- Job: cover and mould for the magnet core of a subsea anchor module. Resin is poured round the core inside it.
- Datum: the steel that the magnet sits on, z = 0, at the module's middle.
- Core: 81 mm wide, 254 long, with 2.5 mm nuts on one side at z = 14.5. Its middle pole is 31.5 high and is drawn up against the roof by two M10 bolts at y = ±65.
- Blocks 12 mm thick close both ends; the module is 280 long. They carry the magnets' pull.
- Only the poles may touch the steel.
- A frame passes over the module at z = 35. When the module tilts, the frame stops it by a long upper edge of radius 5, centred 43.5 from the middle at z = 29.
- It must not draw the field away from the poles, nor let the resin drop out.
- Seawater, 120 a year.

Since the end blocks take the pull, the housing only has to enclose, locate and protect. A 2.5 mm sheet of stainless steel 316 is enough. It is practically non-magnetic and can be welded to the blocks.

It is laser cut and folded to a channel, open toward the steel. The roof's inner face lies at 31.5 mm, where the middle pole meets it, and its top at 34, 1 mm under the frame. Two 11 mm holes pass the M10 bolts.

The sides lean outward by 5° as they rise. The mouth is therefore about 5 mm narrower than the inside at the roof, and the set resin is held like a dovetail. The core and its nuts still fit between the sides. The upper edges have the 5 mm radius that the frame's stops expect. The rims end 0.5 mm above the steel, so the poles seat first.

CAD program (OpenSCAD, mm):

```openscad
// Housing. Non-magnetic channel, open toward the steel; its sides close in like a dovetail round the resin.

$fn = 96;

MODULE_L = 280;
MODULE_H = 34;
MODULE_W = 92;  // at the working face; the sides lean outward from there
MODULE_LEAN = 5;
MODULE_R = 5;
POLE_PROUD = 0.5;  // the poles touch the steel, the housing and the resin do not
HOUSING_T = 2.5;
CORE_BOLT_Y = 65;
CORE_BOLT_HOLE = 11;

ARC_STEPS = 24;
eps = 0.01;

function half(z, inset) = MODULE_W / 2 + z * tan(MODULE_LEAN) - inset / cos(MODULE_LEAN);

// The module's outline across, so far inside its sides and top, and down to the resin's face.
module module_section(inset) {
    low = POLE_PROUD;
    high = MODULE_H - inset;
    r = MODULE_R - inset;
    cx = half(high - r, inset) - r / cos(MODULE_LEAN);

    // the rounded top corner, from the leaning side up to the flat top
    corner = [for (i = [0 : ARC_STEPS])
        let (a = -MODULE_LEAN + i * (90 + MODULE_LEAN) / ARC_STEPS)
        [cx + r * cos(a), high - r + r * sin(a)]];

    polygon(concat(
        [[-half(low, inset), low], [half(low, inset), low]],
        corner,
        [for (i = [ARC_STEPS : -1 : 0]) [-corner[i][0], corner[i][1]]]
    ));
}

rim = MODULE_W / 2 + POLE_PROUD * tan(MODULE_LEAN);

// Squares the ends of the sides to their lean.
module rim_cut() {
    drop = eps * tan(MODULE_LEAN);
    polygon([
        [-rim - eps, POLE_PROUD - drop],
        [rim + eps, POLE_PROUD - drop],
        [0, POLE_PROUD + rim * tan(MODULE_LEAN)]
    ]);
}

module housing() {
    difference() {
        rotate([90, 0, 0])
            linear_extrude(height = MODULE_L, center = true)
                difference() {
                    module_section(0);
                    module_section(HOUSING_T);
                    rim_cut();
                }
        for (y = [-CORE_BOLT_Y, CORE_BOLT_Y])
            translate([0, y, MODULE_H - HOUSING_T - eps])
                cylinder(h = HOUSING_T + 2 * eps, r = CORE_BOLT_HOLE / 2);
    }
}

housing();
```
